Hand trucks bump into a low rail behind a conveyor. The rail hangs between two posts of 60 x 60 x 3 steel tube, about 340 mm high, and each post needs a base.

- The post is welded on at the centre and closed at its top. It is painted and baked afterwards, so air must get out.
- Four gussets, 6 thick and 50 long, brace the post: two in front and two behind, their middles 21 mm to either side of the centre line.
- M12 anchors hold the base to concrete.
- Worst push: 1 kN at the post's top, from front or back.
- Yearly need: 240.

Pushes come from front or back, so the base is long that way: 170 mm, against 80 across. The gussets end 80 mm from the centre, which leaves 5 mm for their welds, and the post has 10 mm on each side for its own.

Two 14 mm holes stand 62 mm in front of and behind the centre. There the anchor sits between two gussets, with 36 mm from face to face, enough for its 24 mm washer. Under the worst push the base tips over its far edge, and the anchor pulls with 1 kN x 340 / 147 = 2.3 kN.

A third hole of the same size lies under the post and lets air out during welding and baking.

The base is 8 mm S235, flat and laser-cut, with 5 mm corner radii. The gussets support it close to each anchor, so it bends little.

CAD program (CadQuery, mm):

```python
"""Guard foot."""

import cadquery as cq

GUARD_FOOT = (80, 170, 8)
GUARD_ANCHOR = (14, 62)


def both(v, middle=0):
    return [middle - v, middle + v]


def make_guard_foot():
    return (
        cq.Workplane("XY")
        .box(*GUARD_FOOT, centered=(True, True, False))
        .edges("|Z")
        .fillet(5)
        .faces(">Z")
        .workplane(origin=(0, 0, 0))
        .pushPoints([(0, 0)] + [(0, v) for v in both(GUARD_ANCHOR[1])])  # the middle hole vents the post
        .hole(GUARD_ANCHOR[0])
    )


result = make_guard_foot()
```
